This rod carries the thrust of an air cylinder's piston to its tool plate. Datum: the rod's front tip, in mm.

- Front: nut M8 x 1, tightened to 12 N m, about 6.3 kN. It clamps plate and washer (8.1 bore) against a shoulder at 11.8.
- Front cover: 10.08 bush. The seal for a 10 rod begins at 19.8 when retracted; the rod moves 25 forward from there.
- Piston: 7.2 bore, clamped from 60 to 69.6.
- Tail rod behind it: 7.2 pilot seat 5.5 deep, then M7 x 1 to a depth of 17, tightened to 7 N m.
- The rod must be held against both torques without marking its sealing surface.
- Thrust 412 N; end blows about 2.5 kN pulling and up to 4.5 kN pushing. Side load is taken elsewhere.
- 1,500 a year.

With no side load to carry, the rod needs a smooth sealing surface and strong necks rather than a hard skin. I turn both ends on tempered stainless 420 bar with 600 MPa yield, then grind the shaft to 9.96 mm and passivate it.

Two flats, 8 mm across and 5 mm long, take a spanner for both threads. They end 18.3 mm from the tip, ahead of the seal even when retracted. The rod is 9.6 mm there and rises by a 0.7 mm ramp, so the seal slides over the flats at assembly.

The front thread has a round relief with a 6.6 mm neck: 6.3 kN makes 184 MPa. At the rear a 7.17 mm shank centres both piston and tail rod. The M7 stud behind it has a 5.6 mm neck. Its 7 N m clamp about 5.1 kN, or 207 MPa, which exceeds the 2.5 kN pull.

CAD program (build123d, mm):

```python
"""Piston rod."""

from build123d import *

STROKE = 25
LEAD = 0.4
RUNNING = 0.04
SLIP = 0.03
COVER_T = 15
FRONT_SPIGOT = 4
YOKE_T = 12
YOKE_GAP = 1
ROD_D, ROD_TIP_D, ROD_SUNK = 10, 7.4, 0.2
NOSE_D = 8
NOSE_NECK_D = 6.6
RELIEF = 1.5
ROD_FLATS, ROD_FLATS_L, ROD_COLLAR = 8, 5, 1.5  # both of the rod's threads are tightened against these flats
ROD_COLLAR_D, ROD_RAMP = 9.6, 0.7  # the seal passes clear of the flats and climbs a ramp
SHANK_D, PILOT = 7.2, 5
STUD_D = 7
STUD_NECK_D = 5.6
STUD_L = 8
PISTON_L = 13
CUSHION_SUNK = 1.7
CUSHION_PROUD = 1
OVERRUN = 0.5  # the front cushion stands this far clear at full stroke, and shares only a hard blow
BODY_FRONT = YOKE_T + YOKE_GAP + COVER_T
PISTON_AT = BODY_FRONT + FRONT_SPIGOT + OVERRUN + STROKE + CUSHION_PROUD + PISTON_L / 2
CLAMP_L = PISTON_L - 2 * CUSHION_SUNK
ROD_L = PISTON_AT - CLAMP_L / 2 - ROD_SUNK  # tip to shoulder
NOSE_L = YOKE_T - ROD_SUNK
FLATS_END = NOSE_L + ROD_COLLAR + ROD_FLATS_L
STUD_END = ROD_L + CLAMP_L + PILOT + RELIEF + STUD_L
DOWN = (Align.CENTER, Align.CENTER, Align.MAX)


def section(*corners):
    """Half section of a round piece, from (diameter, z) corners."""
    with BuildSketch(Plane.XZ) as half:
        Polygon(*[(d / 2, z) for d, z in corners], align=None)
    return half.sketch


shaft, shank, pilot_end = ROD_D - RUNNING, SHANK_D - SLIP, ROD_L + CLAMP_L + PILOT
with BuildPart() as rod:
    revolve(section((0, 0), (ROD_TIP_D, 0), (NOSE_D, (NOSE_D - ROD_TIP_D) / 2), (NOSE_D, NOSE_L), (ROD_COLLAR_D, NOSE_L), (ROD_COLLAR_D, FLATS_END),
                    (shaft, FLATS_END + ROD_RAMP), (shaft, ROD_L), (shank, ROD_L), (shank, pilot_end - LEAD), (STUD_D, pilot_end),
                    (STUD_D, STUD_END - (STUD_D - STUD_NECK_D) / 2), (STUD_NECK_D, STUD_END), (0, STUD_END)), Axis.Z)
    # Round thread reliefs
    with BuildSketch(Plane.XZ):
        for neck, z in ((NOSE_NECK_D, NOSE_L - RELIEF / 2), (STUD_NECK_D, pilot_end + RELIEF / 2)):
            with Locations((neck / 2 + ROD_D / 2, z)):
                SlotOverall(ROD_D, RELIEF)
    revolve(axis=Axis.Z, mode=Mode.SUBTRACT)
    with Locations(*[(side * (ROD_FLATS + ROD_D) / 2, 0, FLATS_END) for side in (-1, 1)]):
        Box(ROD_D, ROD_D, ROD_FLATS_L, align=DOWN, mode=Mode.SUBTRACT)

result = rod.part
```
